- Lift-out filter of a pool robot: 1.5 litres, 1 kg of wet sand, particles of 0.2 mm held back at 12 m³/h.
- Datum: centre of the intake throat, z = 0 on the support ribs.
- Throat: 154 x 28 mm outside, up to z = 18. Owners lower the basket over it unseen.
- Filter lid at z = 124, centred 8 mm behind the throat. Its lip, 178.6 x 88.6 mm, enters 5 mm; fences outside the long walls stand 94.6 mm apart. End hooks at x = ±92.3 have windows 19 mm wide, their lower edges 22.2 mm below the rim.
- A loose inlet flap, 154 x 33 x 1.5 mm, has 3 mm holes at x = 0 and ±55, 11 mm ahead of the throat's centre. A 2.5 mm bar holds it.
- Suction pushes the walls outward: 1.5 kPa, perhaps 8 when clogged.
- 40,000 a year.

The mesh must be fine but not slow the flow, so all four walls become windows. Sixteen panes give 335 cm², and water passes at about 0.1 m/s. The 150 micron mesh is polypropylene, and so is the frame, injection moulded over four panels that lap 4 mm behind the panes.

Outside it measures 184 x 94 mm at the rim, with 2.4 mm walls and 1.5° of draft, and holds 1.67 litres. The rim fits between the lid's lip and fences, which support the long walls against suction, but only at the top. Below it, each upright bar between the panes carries a strip 50 mm wide over a length of 100 mm. At 8 kPa a bar only as deep as the wall, 6 x 2.4 mm, would see about 50 MPa, even with both ends held fast and the crossbar helping, and polypropylene yields at little over 30. So these four bars grow outward to a depth of 5.2 mm, which brings them down to 20 MPa at most. They end 1 mm below the lid's fences and stand out no further than these.

At the bottom, a funnel that flares 6 mm finds the throat, then closes to 0.25 mm of play. Through this alone a little water would bypass the mesh and take grains of 0.2 mm along, which should be held back. So a soft TPE lip, moulded on in a second shot, stands a third of the way up the funnel, where it has 4 mm of room to bend. It slants upward, so that the pressure inside pushes it against the throat. It reaches 1 mm further in than the bore, twice the widest gap, and touches the throat even when the basket sits to one side. The inlet's mouth stands at z = 32, so the first 0.27 litres of sand, about half a kilogram, settle around it instead of falling back out. A full kilogram lies some 16 mm deep over the mouth, and there only the flap keeps it in. Three 3.2 mm pegs beside the mouth take the flap and its bar.

A bead on each end wall, 18 mm wide, catches the lid's hook. Slides form the outside and the windows, and the soft lip strips off its core.

The model, in CadQuery, draws frame and lip as one solid:

```python
"""Basket. A frame with windows on four sides, moulded over their mesh.
Drawn in the robot's coordinates: the brief's datum lies at x = 0, y = 208, z = 44, and -y is ahead."""

from math import radians, tan
import cadquery as cq

WALL = 2.5
DRAFT = 0.7
SIDES = (1, -1)  # left, right
FLOOR_Z = 14
INTAKE_Y = 208
INTAKE_W = 150
INTAKE_L = 24
BASKET_Y, BASKET_Z, BASKET_TOP, BASKET_W, BASKET_L, BASKET_R, BASKET_WALL, BASKET_DRAFT = 216, 44, 168, 184, 94, 12, 2.4, 1.5
BASKET_THROAT, MOUTH_W, MOUTH_L, MOUTH_Y, FUNNEL, FUNNEL_H = 76, 146, 20, 3.5, 6, 8.5
PANE_Z, PANE_H, SHORT_PANE_H, PANE_BAR = 104, 47, 40, 6
LONG_PANE_W, SHORT_PANE_W, MESH_T, MESH_LAP = 44, 54, 0.3, 4
BAR_DEPTH, BAR_L, BAR_Y = 5.2, 110, -4  # upright bars of the long walls; they end 1 below the lid's fences
LIP_FOOT, LIP_TIP, LIP_ROOT, LIP_REACH, LIP_W = 2, 5.5, 4.8, 1, 1.5  # soft lip in the funnel
INLET_PEGS, INLET_PEG_D, INLET_PEG_H, INLET_PEG_Y = (-55, 0, 55), 3.2, 4, -11
BEAD_Z = 146
BEAD_W = 18
BEAD_H = 5.5
HOOK_X = 92.3
CATCH = 2


def lean(height, draft=DRAFT):
    """How far a drafted wall of this height leans."""
    return abs(height) * tan(radians(draft))


def tapered(outline, levels, on="XY"):
    """A solid through outline(inset) at each (z, inset)."""
    sections = [outline(inset).moved(cq.Location((0, 0, z))) for z, inset in levels]
    return cq.Workplane(on).placeSketch(*sections).loft(ruled=True)


def rounded_box(w, l, r, at=(0, 0)):
    """The outline of a rectangle with round corners, for any inset."""
    def outline(inset=0):
        sketch = cq.Sketch().rect(w - 2 * inset, l - 2 * inset).vertices().fillet(max(r - inset, 0.3))
        return sketch.moved(cq.Location((at[0], at[1], 0)))
    return outline


def block(w, l, r, z0, z1, at=(0, 0), draft=DRAFT, on="XY"):
    """A block with round corners, w x l at z0, that narrows by its draft toward z1."""
    return tapered(rounded_box(w, l, r, at), [(z0, 0), (z1, lean(z1 - z0, draft))], on)


def basket_room(wall):
    """The basket's outside, or with its wall the room in it."""
    return block(BASKET_W - 2 * wall, BASKET_L - 2 * wall, BASKET_R - wall, BASKET_TOP, BASKET_Z + wall, (0, BASKET_Y), BASKET_DRAFT)


def basket_throat(wall):
    """Fits over the chassis's throat, which its funnel finds."""
    outline = rounded_box(INTAKE_W + 2 * (WALL + wall), INTAKE_L + 2 * (WALL + wall), 4 + WALL + wall, (0, INTAKE_Y))
    snug = lambda z: (z, lean(z - FLOOR_Z) - 0.25)
    return tapered(outline, [(BASKET_Z, -FUNNEL), snug(BASKET_Z + FUNNEL_H), snug(BASKET_THROAT - BASKET_WALL + wall)])


def throat_lip():
    """A ring of TPE that slants up from the funnel, drawn as moulded; the throat bends it."""
    outline = rounded_box(INTAKE_W + 2 * WALL, INTAKE_L + 2 * WALL, 4 + WALL, (0, INTAKE_Y))
    tip = lean(BASKET_Z + FUNNEL_H - FLOOR_Z) - 0.25 + LIP_REACH
    side = lambda out: tapered(outline, [(BASKET_Z + LIP_FOOT, -LIP_ROOT - out), (BASKET_Z + LIP_TIP, tip - out)])
    return side(LIP_W).cut(side(0))


def basket_wall(turn):
    """The middle of the panes on a wall's inner face: z points into the basket, y up. Turn 0 is the front wall."""
    half = (BASKET_W if turn % 180 else BASKET_L) / 2 - BASKET_WALL - lean(BASKET_TOP - PANE_Z, BASKET_DRAFT)
    lower = PANE_H - SHORT_PANE_H if turn % 180 else 0
    return cq.Plane(
        cq.Location((0, BASKET_Y, PANE_Z), (0, 0, 1), turn)
        * cq.Location((0, -half, 0), (1, 0, 0), 90 + BASKET_DRAFT)
        * cq.Location((0, 0, 0), (0, 1, 0), 180)
        * cq.Location((0, -lower, 0))
    )


def mesh_panel(turn, width, pane_h):
    """A wall's panel as it lies on the mould's core."""
    outline = cq.Sketch().rect(width + 2 * MESH_LAP, 2 * pane_h + PANE_BAR + 2 * MESH_LAP).vertices().fillet(3)
    return cq.Workplane(basket_wall(turn)).placeSketch(outline).extrude(-MESH_T)


panes = [(turn, k * (LONG_PANE_W + PANE_BAR), LONG_PANE_W, PANE_H) for turn in (0, 180) for k in (-1, 0, 1)] + [(turn, 0, SHORT_PANE_W, SHORT_PANE_H) for turn in (90, 270)]
root, tip = BASKET_W / 2 - 1, HOOK_X + 0.3 + CATCH

basket = basket_room(0)
for side in SIDES:
    bead = (
        cq.Workplane("XZ", origin=(0, BASKET_Y, 0))
        .polyline([(side * root, BEAD_Z), (side * tip, BEAD_Z), (side * tip, BEAD_Z + 0.6), (side * root, BEAD_Z + BEAD_H)])
        .close()
        .extrude(BEAD_W / 2, both=True)
    )
    basket = basket.union(bead)

# Upright bars, which the panes trim to their width
for turn in (0, 180):
    for side in SIDES:
        at = (side * (LONG_PANE_W + PANE_BAR) / 2, BAR_Y)
        basket = basket.union(block(PANE_BAR, BAR_L, 0.5, -1, -BAR_DEPTH, at, on=basket_wall(turn)))

basket = (
    basket.cut(basket_room(BASKET_WALL))
    .union(basket_throat(BASKET_WALL))
    .cut(basket_throat(0))
    .cut(block(MOUTH_W, MOUTH_L, 4, BASKET_THROAT - 3, BASKET_THROAT + 1, (0, INTAKE_Y + MOUTH_Y)))
    .union(throat_lip())
)

pegs = (
    cq.Workplane("XY", origin=(0, INTAKE_Y + INLET_PEG_Y, BASKET_THROAT))
    .pushPoints([(x, 0) for x in INLET_PEGS])
    .circle(INLET_PEG_D / 2)
    .extrude(INLET_PEG_H, taper=DRAFT)
)
basket = basket.union(pegs)

for turn, x, w, h in panes:
    for way in SIDES:
        at = (x, way * (h + PANE_BAR) / 2)
        basket = basket.cut(block(w, h, 3, 0.1, -BAR_DEPTH - 0.5, at, -3, on=basket_wall(turn)))

for turn in (0, 180):
    basket = basket.cut(mesh_panel(turn, 3 * LONG_PANE_W + 2 * PANE_BAR, PANE_H))
for turn in (90, 270):
    basket = basket.cut(mesh_panel(turn, SHORT_PANE_W, SHORT_PANE_H))

result = basket
```
